This deck parts a steering servo's motor from its gears and carries their lower ends; X and Y start at the case's middle, Z at its underside. It fills Z 13.0 to 14.2 of a 39.4×18.4 mm pocket, clamped by 2 mm screws at X ±18.1, Y ±7.6 and located by 1.6 mm dowels at X 5.4, Y ±7.5; below hang a motor at X −7.4 (4.0 mm nose, screws at Y ±5.5, 3.54 mm pinion up to Z 15.6) and a sensor at X 11 (face at Z 11.8, 4 mm nose, screws at Y ±6.6 through ears whose tops lie at Z 8.4, 3 mm shaft), the sensor in a bay from X 2.15 to 19.1 and Y ±8.6, or ±5.6 beyond X 16.1. Above stand a 6 mm bearing at X 11, Z 15.8 to 18.3, under 198 N, a 4 mm bush at X 1, and a 2 mm pin at X −7.4 inside a gear's 6.8 mm bore closed at Z 18.55, and a wheel of 7.23 mm radius round X 1 meets the pinion above Z 14.5; 10,000 yearly.

So many seats on one thin plate call for a moulding; PA6-GF30 gives it stiffness.

- A 6.2 mm tower bridges the motor pinion and holds the gear pin 1.95 deep, with 0.3 a side inside the turning gear. One side is cut away for the wheel. A core pin through the motor's pilot hole forms the tower's roof, so the mould needs no slide.
- The bearing sits on a hollow post with the sensor's shaft inside. At the post's shoulder, 198 N on a 1.4 mm lever bends it at about 16 MPa.
- A plinth above the plate and a keel 1.2 mm deep below it stiffen the post's foot, since the plate alone is 1.2 mm thick.
- The post is flattened 2.55 mm from its axis, so the wheel passes.
- The plate has 0.15 a side in its pocket, because nylon swells; the dowels locate it.
- The gate lies in a 0.3 mm pocket at one end, which keeps its scar off the case.

CAD program (CadQuery, mm):

```python
"""Gear deck."""

import cadquery as cq

LENGTH = 41.0
WIDTH = 20.0
SEAM_BREAK = 0.15
DRAFT = 1.0
EDGE_R = 0.3
BLEND_R = 0.4
OUTPUT_X = 11.0
CENTRE_X = 1.0
MOTOR_X = -7.4
WALL = 1.0
RIM = 0.8
FIT = 0.05  # play a side at the small pilots
LEAD_IN = 0.3
SCREW_X = 18.1
SCREW_Y = 7.6
SCREW_CLEAR = 2.2
DECK_LOW, DECK_TOP = 13.0, 14.2
DECK_PLAY = 0.15  # a side in both rebates: room for the nylon to swell
GATE_POCKET, GATE_POCKET_WIDTH = 0.3, 3.4  # in the deck's end, to keep its gate's scar off the rebates
GATE_X = LENGTH / 2 - RIM - DECK_PLAY - GATE_POCKET
DOWEL_X = 5.4
DOWEL_Y = 7.5
DOWEL_D = 1.6
TOWER_D, TOWER_ROOF, TOWER_CUT, THRUST_D, THRUST_HIGH = 6.2, 15.8, 0.9, 3.2, 0.2
PLINTH_WIDTH, PLINTH_LENGTH, POST_FLAT = 7.0, 16.6, 2.55
KEEL_DEEP, KEEL_FROM, KEEL_TO, KEEL_WIDTH = 1.2, 2.6, 18.7, 10.4  # the cross under the deck that stiffens the post's foot
END_PLAY, THRUST_GAP, OUTPUT_PLAY = 0.1, 0.05, 0.15  # over the tower; under the wheel round X 1; under the bearing
FACE_GAP, OUTPUT_GAP = 0.4, 0.3  # between gears that overlap; over the output wheel, which cannot rise
BREAK = 0.1
WHEEL_1_FACE = 0.8
WHEEL_2_FACE = 1.2
OUTPUT_FACE = 3.0
HAT_CROWN = 1.7
TOWER_PIN_LENGTH = 7.8
PIN_SEAT = 2.0
DECK_BUSH_D = 4.0
FLANGE_THICK = 0.3
SMALL_LEAD_IN = 0.2
GEAR_1_Z = DECK_TOP + FLANGE_THICK + THRUST_GAP
WHEEL_2_Z = GEAR_1_Z + WHEEL_1_FACE + FACE_GAP
PINION_3_Z = WHEEL_2_Z + WHEEL_2_FACE + FACE_GAP
WHEEL_3_Z = PINION_3_Z + OUTPUT_FACE + OUTPUT_GAP
PINION_2_Z = WHEEL_3_Z - FACE_GAP - HAT_CROWN
TOWER_TOP, TOWER_PIN_Z = PINION_2_Z - END_PLAY, TOWER_ROOF + 0.7
LOWER_BEARING = (6.0, 10.0, 2.5)
LOWER_BEARING_Z = 15.8
RING = 0.5  # a bearing ring's section
MOTOR_PILOT_D = 4.03
MOTOR_SCREW_Y, MOTOR_SCREW_CLEAR, MOTOR_WELL_D, MOTOR_WELL = 5.5, 1.8, 3.5, 0.2
POT_HIGH = 4.2
POT_SHAFT_D = 3.0
POT_NOSE_D = 4.0
POT_NOSE = 0.5
POT_EAR = 0.8
POT_SCREW_Y, POT_BOSS_D, POT_PILOT, POT_PILOT_DEPTH, POT_SHAFT_GAP = 6.6, 3.4, 1.4, 4.8, 0.15
POT_TOP = DECK_LOW - KEEL_DEEP
POT_LOW = POT_TOP - POT_HIGH


def level(z, x=0):
    return cq.Workplane("XY", origin=(x, 0, z))


def rounded(length, width, radius):
    """A rectangle with rounded corners."""
    return cq.Sketch().rect(length, width).vertices().fillet(radius)


def turned(*corners):
    """A round piece from half its section, as (radius, z) corners."""
    return cq.Workplane("XZ").polyline(corners).close().revolve(360, (0, 0, 0), (0, 1, 0))


def lead_in(d, z, way, size=LEAD_IN):
    """The cone that cuts the lead-in of a bore that opens at z and runs up (1) or down (-1)."""
    return turned((0, z), (d / 2 + size, z), (d / 2 - size, z + 2 * way * size), (0, z + 2 * way * size))


bore, _, width = LOWER_BEARING
hole_r = MOTOR_PILOT_D / 2
shoulder_r, shoulder, post_top = bore / 2 + RING - BREAK, LOWER_BEARING_Z - OUTPUT_PLAY, LOWER_BEARING_Z + width
thick = DECK_TOP - DECK_LOW

# Plate; its corners reach in between the screw bosses of cover and middle case
wall, boss_r, side = RIM + DECK_PLAY, SCREW_CLEAR / 2, WIDTH / 2
corner_fields = (
    level(DECK_LOW)
    .rarray(2 * (SCREW_X - boss_r) + side, 2 * (SCREW_Y - boss_r) + side, 2, 2)
    .rect(side, side)
    .extrude(thick)
    .edges("|Z")
    .fillet(boss_r)
)
deck = (
    level(DECK_LOW)
    .rect(LENGTH - 2 * wall, WIDTH - 2 * wall)
    .extrude(thick)
    .cut(corner_fields)
    .edges("|Z")
    .filter(lambda e: abs(e.Center().x) > LENGTH / 2 - wall - 0.01 or abs(e.Center().y) > WIDTH / 2 - wall - 0.01)
    .fillet(BLEND_R)
)

# Pocket for the gate's scar
deck = deck.cut(
    level(DECK_LOW, GATE_X + WALL / 2).placeSketch(rounded(WALL, GATE_POCKET_WIDTH, EDGE_R)).extrude(thick)
)

# Tower over the motor pinion, open toward the wheel round X 1, with the seat of the gear pin
opening = (
    cq.Workplane("XY")
    .box(TOWER_D, 2 * TOWER_D, 2 * TOWER_D, centered=(False, True, True))
    .rotate((0, 0, 0), (0, 1, 0), -DRAFT)
    .translate((TOWER_CUT, 0, 0))
)
tower = (
    cq.Workplane("XY")
    .circle(TOWER_D / 2)
    .extrude(TOWER_TOP - THRUST_HIGH - DECK_TOP, taper=DRAFT)
    .cut(opening)
)
deck = (
    deck.union(tower.translate((MOTOR_X, 0, DECK_TOP)))
    .edges(
        cq.selectors.BoxSelector(
            (MOTOR_X - TOWER_D, -TOWER_D, DECK_TOP - 0.01), (MOTOR_X + TOWER_D, TOWER_D, DECK_TOP + 0.01)
        )
    )
    .fillet(EDGE_R)
)
deck = (
    deck.cut(level(DECK_LOW, MOTOR_X).circle(hole_r).extrude(TOWER_ROOF - DECK_LOW))
    .union(level(TOWER_ROOF, MOTOR_X).circle(hole_r - FIT).extrude(TOWER_TOP - THRUST_HIGH - TOWER_ROOF))
    .union(level(TOWER_ROOF, MOTOR_X).circle(THRUST_D / 2).extrude(TOWER_TOP - TOWER_ROOF))
    .cut(lead_in(2 * hole_r, DECK_LOW, 1).translate((MOTOR_X, 0, 0)))
    .cut(lead_in(PIN_SEAT, TOWER_TOP, -1, SMALL_LEAD_IN).translate((MOTOR_X, 0, 0)))
    .cut(level(TOWER_PIN_Z, MOTOR_X).circle(PIN_SEAT / 2).extrude(TOWER_PIN_LENGTH))
)

# Post for the lower bearing, on a plinth across the deck; flattened where the wheel round X 1 passes
post = (
    turned(
        (0, DECK_TOP),
        (shoulder_r, DECK_TOP),
        (shoulder_r, shoulder),
        (bore / 2, shoulder),
        (bore / 2, post_top - LEAD_IN),
        (bore / 2 - LEAD_IN / 2, post_top),
        (0, post_top),
    )
    .cut(cq.Workplane("XY").box(bore, 2 * bore, 3 * post_top).translate((-POST_FLAT - bore / 2, 0, 0)))
    .union(
        level(DECK_TOP, PLINTH_WIDTH / 2 - POST_FLAT)
        .placeSketch(rounded(PLINTH_WIDTH, PLINTH_LENGTH, WALL))
        .extrude(shoulder - THRUST_HIGH - DECK_TOP)
    )
)
deck = deck.union(post.translate((OUTPUT_X, 0, 0)))

# Keel under the post, reaching toward all four walls of the bay
keel = (
    level(DECK_LOW, (KEEL_FROM + KEEL_TO) / 2)
    .placeSketch(rounded(KEEL_TO - KEEL_FROM, KEEL_WIDTH, WALL))
    .extrude(-KEEL_DEEP, taper=DRAFT)
    .union(
        level(DECK_LOW, OUTPUT_X)
        .placeSketch(rounded(PLINTH_WIDTH, PLINTH_LENGTH + 2 * BREAK, WALL))
        .extrude(-KEEL_DEEP, taper=DRAFT)
    )
)
deck = deck.union(keel)

# Potentiometer: two screw bosses, a pilot and the shaft's passage
for y in (POT_SCREW_Y, -POT_SCREW_Y):
    deck = (
        deck.union(level(POT_TOP, OUTPUT_X).center(0, y).circle(POT_BOSS_D / 2).extrude(POT_EAR - POT_HIGH, taper=DRAFT))
        .cut(level(POT_LOW + POT_EAR, OUTPUT_X).center(0, y).circle(POT_PILOT / 2).extrude(POT_PILOT_DEPTH))
        .cut(lead_in(POT_PILOT, POT_LOW + POT_EAR, 1, SMALL_LEAD_IN).translate((OUTPUT_X, y, 0)))
    )
passage_r = POT_SHAFT_D / 2 + POT_SHAFT_GAP
passage = turned((0, POT_TOP), (passage_r + 2 * FIT, POT_TOP), (passage_r, post_top), (0, post_top))
deck = (
    deck.cut(level(POT_TOP, OUTPUT_X).circle(POT_NOSE_D / 2 + FIT).extrude(POT_NOSE + BREAK))
    .cut(passage.translate((OUTPUT_X, 0, 0)))
)

# Bush seat, dowel holes and motor screws
deck = (
    deck.cut(level(DECK_TOP, CENTRE_X).circle(DECK_BUSH_D / 2).extrude(-thick))
    .cut(lead_in(DECK_BUSH_D, DECK_TOP, -1, SEAM_BREAK).translate((CENTRE_X, 0, 0)))
)
for y in (DOWEL_Y, -DOWEL_Y):
    deck = (
        deck.cut(level(DECK_TOP, DOWEL_X).center(0, y).circle(DOWEL_D / 2).extrude(-thick))
        .cut(lead_in(DOWEL_D, DECK_TOP, -1, BREAK).translate((DOWEL_X, y, 0)))
    )
motor_screws = [(0, MOTOR_SCREW_Y), (0, -MOTOR_SCREW_Y)]
deck = (
    deck.cut(level(DECK_TOP, MOTOR_X).pushPoints(motor_screws).circle(MOTOR_SCREW_CLEAR / 2).extrude(-thick))
    .cut(level(DECK_TOP, MOTOR_X).pushPoints(motor_screws).circle(MOTOR_WELL_D / 2).extrude(-MOTOR_WELL))
)

result = deck
```
